A slip clutch protects the gears of a prosthetic hand. This nut loads its disc spring, and by turning it the workshop sets the slip torque on the bench.

Datum: the plane where the nut meets the spring at its nominal setting.

- Disc spring 20 × 8.2 × 0.8 mm, with its inner edge toward the nut. It pushes with 560 N after 0.3 mm of travel; the nut must be able to add another 0.15 mm.
- The clutch's stem is 7 mm in diameter. It is plain for the first 1.7 mm from the datum, then threaded M7 × 0.5 up to its end at 4.6 mm.
- Room: a gearbox can passes 5.0 mm from the stem's axis, alongside the nut.
- A spanner must hold it while the torque is gauged.
- Number needed: 600 a year.

The gearbox can, 5.0 mm from the axis, rules out an ordinary M7 nut. This one is 9.5 mm across and clears the can by 0.25 mm.

The stem's thread starts 1.7 mm behind the spring, so the nut begins with a skirt: bored 7.2 mm for 2.1 mm, it slides over the plain part and lets the nut advance. Thread fills the remaining 2.6 mm, of which 2.5 mm engages. The shear there is 560 / (π × 7 × 2.5 / 2) = 20 MPa, easy for 42CrMo4.

Two flats, 8 mm apart, take the spanner. They stop at the skirt. Carried right through, they would cut away the face under the spring's 8.2 mm inner edge; left round, it gives that edge a full ring to press on.

The nut is turned, with skirt and thread cut in one chucking, so that the face runs true to the thread and loads the spring evenly.

The part in build123d (millimetres):

```python
"""Clutch nut."""

from collections import namedtuple
from build123d import *

Turned = namedtuple("Turned", "outer inner edge far_edge start", defaults=((), 0.2, 0, 0))  # steps (diameter, up to z); chamfers
CLUTCH_THREAD = 7
CLUTCH_NUT_D, CLUTCH_NUT_T, CLUTCH_NUT_AF, CLUTCH_NUT_BORE, CLUTCH_NUT_SKIRT = 9.5, 4.7, 8, 7.2, 2.1
CLUTCH_NUT = Turned([(CLUTCH_NUT_D, CLUTCH_NUT_T)], [(CLUTCH_NUT_BORE, CLUTCH_NUT_SKIRT), (CLUTCH_THREAD, CLUTCH_NUT_T)])


def sketch(runs):
    with BuildSketch() as shape:
        make_face([Edge.make_line(*run) if len(run) == 2 else Edge.make_three_point_arc(*run) for run in runs])
    return shape.sketch


def polygon(points):
    return sketch(list(zip(points, [*points[1:], points[0]])))


def skin(steps, part, outward):
    """The (radius, z) corners of a turned outside or bore, chamfered wherever they stand proud."""
    points, z = [], part.start
    for k, (d, end) in enumerate(steps):
        for at, other, way in ((z, k - 1, 1), (end, k + 1, -1)):
            free = not 0 <= other < len(steps)
            rise = 9 if free else outward * (d - steps[other][0]) / 2
            edge = (part.far_edge if way > 0 else part.edge) if rise > 0.45 else 0
            points += [(d / 2 - outward * edge, at), (d / 2, at + way * edge)][::way] if edge else [(d / 2, at)]
        z = end
    return points


def section(part):
    """Half the section of a turned piece, ready to revolve about Z."""
    inside = skin(part.inner, part, -1) if part.inner else [(0, part.start), (0, part.outer[-1][1])]
    return Plane.XZ * polygon(skin(part.outer, part, 1) + inside[::-1])


def layer(shape, z0, z1, mode=Mode.ADD):
    extrude(Pos(0, 0, z0) * shape, amount=z1 - z0, dir=(0, 0, 1), mode=mode)


def flats(corners, z0, z1):
    """Mills a round end down to a polygon."""
    with BuildSketch() as waste:
        Circle(8)
        Polygon(*corners, align=None, mode=Mode.SUBTRACT)
    layer(waste.sketch, z0, z1, Mode.SUBTRACT)


CLUTCH_NUT_FLATS = [(x * CLUTCH_NUT_AF / 2, y * CLUTCH_NUT_D / 2) for x, y in ((1, 1), (-1, 1), (-1, -1), (1, -1))]

with BuildPart() as piece:
    revolve(section(CLUTCH_NUT), Axis.Z)
    flats(CLUTCH_NUT_FLATS, CLUTCH_NUT_SKIRT, CLUTCH_NUT_T)

result = piece.part
```
